- Draws detergent into a pressure washer's outlet when the gun has a wide nozzle; 5,000 a year.
- Datum: its upstream end. It slides into a 10.5 mm bore.
- Detergent arrives through a 2 mm drilling in the bore's wall, 10 mm from the datum. It must enter the water stream at any angle of the piece, and must not leak past along the bore.
- A coupling's shoulder with an 8 mm hole holds the downstream end, 29.8 mm from the datum.
- The upstream end stops a check valve's poppet. It also houses the end of that valve's spring, 7.5 mm outside, which bears 2.5 mm inside the datum.
- Flow: 15.5 L/min of water, at up to 250 bar and 50 °C.

Suction comes from speed. A 2.1 mm throat takes 15.5 L/min at 75 m/s, which turns 28 bar of pressure into velocity. Water that fast wears brass, so I turn the piece from 303 stainless bar.

The throat ends 9 mm from the datum and opens to 2.8 mm. Just past that step, at 10 mm, a 1.5 mm drill right through lets detergent in from both sides. A groove 4 mm wide round the outside joins it to the supply drilling at any angle. Grooves on either side take 8 x 1.5 mm O-rings, squeezed 20 % in the bore.

From 17.5 mm on, the passage widens from 4 to 7 mm at about 7 degrees a side, to win back some of the pressure. The rest is lost, which is the price of having no moving part here. At the upstream end an 8 mm recess, 2.5 mm deep, seats the spring.

CAD program (CadQuery, mm):

```python
"""Injector. z runs downstream; the datum, its upstream end, lies at z = 28.5."""

import cadquery as cq


def steps(z, *rows):
    """A turned outline as (d, z) points. A row is d, up to z."""
    points = []
    for d, to in rows:
        points += [(d, z), (d, to)]
        z = to
    return points


def turned(outline):
    """The solid inside a turned outline."""
    points = [(0, outline[0][1]), *[(d / 2, z) for d, z in outline], (0, outline[-1][1])]
    return cq.Workplane("XZ").polyline(points).close().revolve(360, (0, 0, 0), (0, 1, 0))


BARREL_END = 47
OUTLET_END = BARREL_END + 11
BARB_AT = 38.5
POPPET_END, POPPET_LIFT = 24, 4.5
INJECTOR_Z = (POPPET_END + POPPET_LIFT, OUTLET_END + 0.3)
INJECTOR = steps(INJECTOR_Z[0], (10.4, 32.5), (8.1, 34.5), (10.4, BARB_AT - 2), (8.1, BARB_AT + 2), (10.4, 42.5), (8.1, 44.5), (10.4, INJECTOR_Z[1]))
INJECTOR_BORE = steps(INJECTOR_Z[0], (8, 31), (2.1, BARB_AT - 1), (2.8, 46)) + [(4, 46), (7, INJECTOR_Z[1])]

cross_hole = cq.Workplane("XZ", origin=(0, 0, BARB_AT)).circle(1.5 / 2).extrude(20, both=True)

result = turned(INJECTOR).cut(turned(INJECTOR_BORE)).cut(cross_hole)
```
